In a robot's claw, a bronze nut with an M8 thread turns in place and draws this part along the axis to work both jaws. Count from the palm's inner floor. The nut's mouth lies 4.5 mm behind it, with 28 mm of thread, and a 9 mm hole leads through the palm. With the jaws shut, a 6 mm cross pin must lie 15 mm in front of the floor; from there it travels 16 mm forward, until this part's front end meets a 4 mm stop pin across the palm, whose middle lies 41 mm in front of the floor. The pin moves two jaw levers, each 5 mm thick, which lie beside each other and take 10.4 mm together. The palm's cheeks are 20.4 mm apart. The pull reaches 3,000 N, and this part must not turn with the nut. When the jaw pads meet, it must not yet touch the floor. Forty a year.

The rod is a screw and a fork in one piece, turned from 42CrMo4 and then milled flat. One piece avoids a joint in the line of a 3,000 N pull.

The fork is 20 mm wide, so the palm's cheeks, 0.4 mm further apart, keep it from turning. Its slot of 11 mm takes both levers and leaves two 4.5 mm cheeks. At the pin these have 2 x 4.5 x 8 = 72 mm², or 42 MPa.

The fork begins 1 mm in front of the floor with the jaws shut, so all the pull goes into the pads. It is 22 mm long, and so meets the stop pin after 16 mm. The M8 thread is 26 mm long. Shut, 23.5 mm of it are in the nut; fully open, 7.5 mm remain. Between thread and fork a neck of 6.2 mm gives the thread its run-out. It is the smallest section in tension: 3,000/30.2 = 99 MPa.

The 3 mm web between neck and slot is loaded harder, since it bends. Even as a beam that only rests on the cheeks' middles, 15.5 mm apart, it sees 3,000 x 15.5/4 = 11,600 N mm; over 14 x 3²/6 = 21 mm³ that is about 550 MPa. So the steel must be bought quenched and tempered: in bar of up to 40 mm it then yields at 750 MPa.

The model, in CadQuery:

```python
"""Grip rod, with the jaws shut. Z runs forward along its axis, and the palm's inner floor lies at Z = 100."""

import cadquery as cq

DOWEL_FIT = {4: 4.03, 6: 6.03, 8: 8.03}  # reamed, with room for retaining compound
PALM_X = 93
PALM_BASE = 7
PIVOT_X = 123
JAW_T = 20
GRIP_TRAVEL, CLEVIS_L = 16, 22  # opens the jaws by 150
GRIP_SPARE = 1

PALM_FLOOR = PALM_X + PALM_BASE
CLEVIS_X, GRIP_PIN_X = PALM_FLOOR + GRIP_SPARE, PIVOT_X - GRIP_TRAVEL / 2
ROD_THREAD = (PALM_FLOOR - 28, CLEVIS_X - 3)

rod = (
    cq.Workplane("XY", origin=(0, 0, ROD_THREAD[0]))
    .circle(8 / 2)
    .extrude(ROD_THREAD[1] - ROD_THREAD[0])
    .faces("<Z")
    .chamfer(1)
    .faces(">Z")
    .workplane()
    .circle(6.2 / 2)
    .extrude(CLEVIS_X - ROD_THREAD[1])
    .faces(">Z")
    .workplane()
    .rect(JAW_T, 14)
    .extrude(CLEVIS_L)
    .faces(">Z")
    .workplane()
    .rect(11, 20)
    .cutBlind(-(CLEVIS_L - 3))
)
pin_hole = (
    cq.Workplane("YZ", origin=(0, 0, GRIP_PIN_X))
    .circle(DOWEL_FIT[6] / 2)
    .extrude(JAW_T, both=True)
)

result = rod.cut(pin_hole)
```
